- Keeps neighbouring rollers of a crossed roller bearing from rubbing on each other.
- Datum: the separator's middle, z along the shortest line between the two rollers' axes.
- Rollers: 6 mm across, 5.8 long, axes 7.42 mm apart and practically at right angles.
- Room: the bearing's grooves enclose a square channel with 6 mm sides.
- The train is a closed circle of 26 rollers and 26 separators. Its play must be small enough that no separator can slip out from between its rollers.
- Load: only the light push of one roller on the next, rubbing at about 0.1 m/s; no bearing load.
- Grease all round.
- 130,000 a year, 26 in each bearing.

At 130,000 a year a mould pays, and PA6 slides well on greased steel. The piece is a disc, 4.5 mm across and 3 thick, that moves freely in the 6 mm channel.

Each face has a saddle for its roller, and the two saddles cross at right angles like the rollers. Their 6.1 mm diameter lets a 6 mm roller turn freely. Both open along the disc's axis, so two plain mould plates form them without slides. The gate is at the rim, away from the saddles.

The web between the saddles sets the play. With 1.4 mm, each gap keeps 7.42 - 6 - 1.4 = 0.02 mm, or about 0.5 mm round the whole train. A saddle is 0.8 mm deep, so a separator stays caught even if all the play gathers at one place.

Moulding alone does not hold that play. If every web comes out 0.02 mm too thin, the play grows to 1.0 mm and a separator can slip out; if every web is 0.02 mm too thick, no play is left. So the play is measured as each bearing is filled, and the last separators are picked to bring it back to about 0.5 mm. For this, some are moulded with webs of 1.3 and 1.5 mm: five of them shift the play by 0.5 mm.

CAD program (FreeCAD, mm):

```python
"""Separator. A disc with two crossed saddles that keeps neighbouring rollers apart. Origin: its middle."""

import FreeCAD as App
import Part
from FreeCAD import Vector

ROLLER_L = 5.8
SEPARATOR_D, SEPARATOR_T, SADDLE_D = 4.5, 3, 6.1
SEPARATOR_WEB = 1.4  # leaves 0.5 of play in the whole train, less than a saddle's depth; the last separators are picked to hold it

separator = Part.makeCylinder(SEPARATOR_D / 2, SEPARATOR_T, Vector(0, 0, -SEPARATOR_T / 2))
for side, axis in ((1, Vector(1, 0, 0)), (-1, Vector(0, -1, 0))):
    middle = Vector(0, 0, side * (SEPARATOR_WEB + SADDLE_D) / 2)
    saddle = Part.makeCylinder(SADDLE_D / 2, ROLLER_L, middle - axis * (ROLLER_L / 2), axis)
    separator = separator.cut(saddle)

result = separator.removeSplitter()
Part.show(result)
```
